A mains breaker in a plastic box has to lie on its side above an equipment shelf, because upright it would be too tall to pass under a frame rail.

- Box: back face 130 × 45 mm, standing upright, with its middle 26 mm above the shelf. Two M4 screws come through the back from inside the box, 60 mm apart at mid-height.
- A 15 mm cable gland sticks out of the back, 55 mm to one side of the middle.
- Shelf: two M4 threads, 60 mm apart, 14 mm behind the box's back face. They must be reachable from above with the box in place.
- Rail: underside 65 mm above the shelf, and right over one of the two threads. The shelf is fitted out on the bench, then slid in under the rail.
- Loads: 0.3 kg, and a 30 N push on the breaker's lever.

We build 50 robots a year, with one in each.

An angle does the job: one leg on the shelf, the other against the box. It is 2 mm 5052 aluminium, laser cut, bent once and tumbled.

The foot points away from the box, so on the bench a driver reaches both shelf screws from straight above. In the robot, the rail covers one of them. The foot is 22 mm long. The upright is 44 mm high, well under the rail. The box's screws arrive from inside the box, where no one can also hold a nut behind, so the upright has two M4 clinch nuts.

The width is 76 mm. That covers the 60 mm screw spacing and ends 9.5 mm short of the cable gland. A 30 N push straight in, 26 mm up, gives 0.78 N m at the bend. With a section modulus of 76 × 2² / 6 = 51 mm³ that is 15 MPa. The lever itself moves sideways, 78 mm out from the upright, where 30 N twists the upright with 2.3 N m, or about 23 MPa in shear. So 2 mm is ample.

The model, in OpenSCAD:

```openscad
// Breaker bracket. The breaker's box is screwed to its face y = 0.

$fn = 96;
eps = 0.01;

BREAKER_UP = 26;
BREAKER_HOLES = 60;
BRACKET_W = 76;
BRACKET_H = 44;
BRACKET_FOOT = 22;
BRACKET_T = 2;
BRACKET_SCREW_Y = 14;
CLEAR = 4.5;   // M4
CLINCH = 5.4;  // M4 self-clinching nut: hole

module pair(apart) {
    for (i = [-1, 1]) translate([i * apart / 2, 0, 0]) children();
}

function arc(centre, r, from, to, steps = $fn / 4) =
    [for (i = [0:steps]) let (a = from + (to - from) * i / steps)
        centre + r * [cos(a), sin(a)]];

// The section of a bent sheet, with an inside radius of one thickness.
module folded(foot, height, t) {
    bend = [-2 * t, 2 * t];
    polygon(concat(
        [[-foot, 0]],
        arc(bend, 2 * t, -90, 0),
        [[0, height], [-t, height]],
        arc(bend, t, 0, -90),
        [[-foot, t]]
    ));
}

module bracket() {
    difference() {
        rotate([90, 0, 90])
            linear_extrude(BRACKET_W, center = true)
                folded(BRACKET_FOOT, BRACKET_H, BRACKET_T);

        // screws
        translate([0, -BRACKET_SCREW_Y, -eps])
            pair(BREAKER_HOLES)
                cylinder(h = BRACKET_T + 2 * eps, d = CLEAR);

        // nuts
        translate([0, eps, BREAKER_UP])
            pair(BREAKER_HOLES)
                rotate([90, 0, 0])
                    cylinder(h = BRACKET_T + 2 * eps, d = CLINCH);
    }
}

bracket();
```
